Ten times a year we build a control box onto the rear wall of a coil tong. This part forms the back and both long sides; separate pieces close the top, bottom and front.

Origin: the middle of the back, on the tong's wall, y up. The wall has M8 threads at (±110, 155) and (±110, -190), whose screws also hold the mounting panel. The panel is 250 × 376 mm, its face stands 12 mm off the wall, and devices on it rise another 116 mm. A cable tube of 32 mm bore ends at the wall at (0, 194); its cables pass through a grommet made for a 30 mm hole. An M6 earth screw goes into the wall at (97, 200). The tong's wall becomes thicker from y = 235 upward, so the box must end below that. Contents weigh under 5 kg. It must keep out dust and be painted.

Back and sides come from one sheet with two folds, which leaves no seam along the corners. DC01 of 2 mm folds and welds well and is stiff enough for this load, because the panel's screws go through the back straight into the tong's wall.

The width of 300 mm leaves room beside the 250 mm panel for wires. The height of 460 mm ends at y = 230, 5 mm below the thicker wall. Devices reach 128 mm from the wall, so sides 150 mm deep leave 22 mm in front of them for wiring. The inner bend radius is 2 mm, equal to the sheet.

All holes are laser-cut in the flat: four of 9 mm for the M8 screws, one of 30 mm for the grommet in front of the cable tube, and one of 6.6 mm for the earth screw. The lips and both ends are broken by 0.4 mm so that paint covers them.

The model, in CadQuery:

```python
"""Box shell."""

import cadquery as cq

EDGE_BREAK = 0.4  # on the edges that a hand meets, and for the paint
CLEAR = {4: 4.5, 5: 5.5, 6: 6.6, 8: 9, 10: 11, 12: 13.5}
DUCT_Z = -266
BOX = (300, 460, 150)
BOX_Z = -460
BOX_T = 2
GROMMET_HOLE = 30
PANEL_SCREWS = [(x, y) for x in (-110, 110) for y in (-190, 155)]
EARTH_AT = (97, 200)


def break_channel_edges(part):
    """Chamfers both ends of a folded U, and its lips."""
    return part.edges("<Y or >Y or >Z").chamfer(EDGE_BREAK)


def channel(width, height, t, r):
    """The section of a folded U that stands on y = 0."""
    x, y = width / 2 - t - r, t + r
    return (
        cq.Workplane("XZ")
        .moveTo(-width / 2, height)
        .lineTo(-width / 2, y)
        .tangentArcPoint((-x, 0), relative=False)
        .lineTo(x, 0)
        .tangentArcPoint((width / 2, y), relative=False)
        .lineTo(width / 2, height)
        .lineTo(width / 2 - t, height)
        .lineTo(width / 2 - t, y)
        .tangentArcPoint((x, t), relative=False)
        .lineTo(-x, t)
        .tangentArcPoint((t - width / 2, y), relative=False)
        .lineTo(t - width / 2, height)
        .close()
    )


DUCT_IN_BOX = (0, DUCT_Z - BOX_Z)

part = channel(BOX[0], BOX[2], BOX_T, BOX_T).extrude(BOX[1] / 2, both=True)
part = break_channel_edges(part)

result = (
    part.copyWorkplane(cq.Workplane("XY", origin=(0, 0, BOX_T)))
    .pushPoints(PANEL_SCREWS)
    .hole(CLEAR[8], BOX_T)
    .pushPoints([DUCT_IN_BOX])
    .hole(GROMMET_HOLE, BOX_T)
    .pushPoints([EARTH_AT])
    .hole(CLEAR[6], BOX_T)
)
```
